A seatpost's rear link swings 33° in a slot and must land quietly at both ends of its movement. We need the cushion it lands on. Take the link's pivot as datum. The slot's floor is a flat 11 mm in front of it, 20.2 mm wide, with corners of 4.5 mm radius at its lower end, which is 12.5 mm below the pivot. Two flats on the link, both 8 mm from the pivot, meet the cushion about 6 mm above the pivot at rest and 5 mm below it at full swing. At rest the seatpost's spring holds the upper flat down with about 500 N, permanently. Water, grit and salt get in. 30,000 a year.

A permanent 500 N and repeated landings call for a tough rubber, so I choose polyurethane sheet of 90 Shore A. The gap between floor and flats is 11 - 8 = 3 mm, a plain sheet thickness, so the pad can be cut on a steel-rule die with no mould.

It is 19.2 mm wide, 0.5 mm clear of the slot on each side, and 21.5 mm long. Set against the slot's lower end, it reaches from 12.5 mm below the pivot to 9 mm above, so one piece serves both landings. All corners have the slot's 4.5 mm radius, so it fits either way round. It is glued to the floor; there is nothing to hook or screw that metal could strike.

The model, in OpenSCAD:

```openscad
// Stop pad.
//
// The origin is the middle of the lower end, on the face that the link strikes:
// 8 mm in front of the link's pivot and 12.5 mm below it. Y points up the slot, Z to its floor.

$fn = 96;

NARROW = 18;
FLANGE_T = 1;
END_PLAY = 0.2;
FORK = NARROW + 2 * FLANGE_T + END_PLAY;
PAD_T = 3;
PAD_L = 21.5;
PAD_W = FORK - 1;
SLOT_R = 4.5;

linear_extrude(PAD_T)
    offset(r = SLOT_R)
        offset(delta = -SLOT_R)
            translate([-PAD_W / 2, 0])
                square([PAD_W, PAD_L]);
```
